- Job: one of a pair that squeezes a transformer's top yoke from front and back, and takes the lifting slings. 1,200 a year.
- Datum: middle of the yoke, at the height of its studs.
- Yoke: 526 mm long, 86 mm high. Pads lie between it and this part.
- Three M8 studs in 11 mm insulating tubes, at x = -215, 0 and 215.
- Cross channels or their lugs are welded on at the top edge, 44 mm above datum.
- Blocks that hold the coils down bear from below, 42 mm under datum, at x = -220, 0 and 220: about 1 kN each, at worst 2.3 kN.
- Lifting: one upright sling at each end. The shackle needs a 26 mm hole and must pass outside the yoke. Worst load 1,850 N a sling.
- Room lengthwise: 340 mm each way.
- Dry cabinet air.

The top and bottom contacts fix the height at 86 mm; the slings decide the length. With the lifting holes at x = ±281, their edges pass the yoke's ends by 5 mm. Ending the plate at ±303 leaves 9 mm of steel outside each hole, and there are 11 mm above it.

I use flat S235 plate, 4.76 mm thick. The sling pulls 66 mm outside the last stud, so the plate bends on edge: 1,850 × 66 / 5,850 = 21 MPa. Tearing out the 11 mm above the hole gives 1,850 / (2 × 11 × 4.76) = 18 MPa. Both are low.

The stud holes are 12 mm, to clear the 11 mm tubes. Everything lies in one flat outline, so the laser cuts it in one go with no tooling, and the corners are rounded to 1.5 mm. Zinc plating comes after the channels or lugs are welded on, so that the welds are covered too.

The part in OpenSCAD (millimetres):

```openscad
// Upper clamp. x and y start from the middle of the plate, which is 1 mm above the yoke's studs.

$fn = 96;

PLATE = 4.76;
LINER = 1;                  // aramid board between the yoke's top and the cross channels; it sets the plate 1 mm higher than the yoke
CORNER = 1.5;               // broken corners
BOLT_X = 215;
BOLT_HOLE = 12;
BOLTS = [-BOLT_X, 0, BOLT_X];
CLAMP_L = 606;
CLAMP_H = 86;
LIFT_D = 26;                // for upright slings from a spreader only, as the rating plate says
LIFT_X = 281;
LIFT_DROP = 24;
UPPER_CLAMP_HOLES = [
    for (x = BOLTS) [x, -LINER, BOLT_HOLE],
    for (x = [-LIFT_X, LIFT_X]) [x, CLAMP_H / 2 - LIFT_DROP, LIFT_D]
];

module plate(length, width, thickness, holes, corner) {
    linear_extrude(thickness)
        difference() {
            offset(r = corner) offset(delta = -corner)
                square([length, width], center = true);
            for (h = holes)
                translate([h[0], h[1]]) circle(d = h[2]);
        }
}

plate(CLAMP_L, CLAMP_H, PLATE, UPPER_CLAMP_HOLES, CORNER);
```
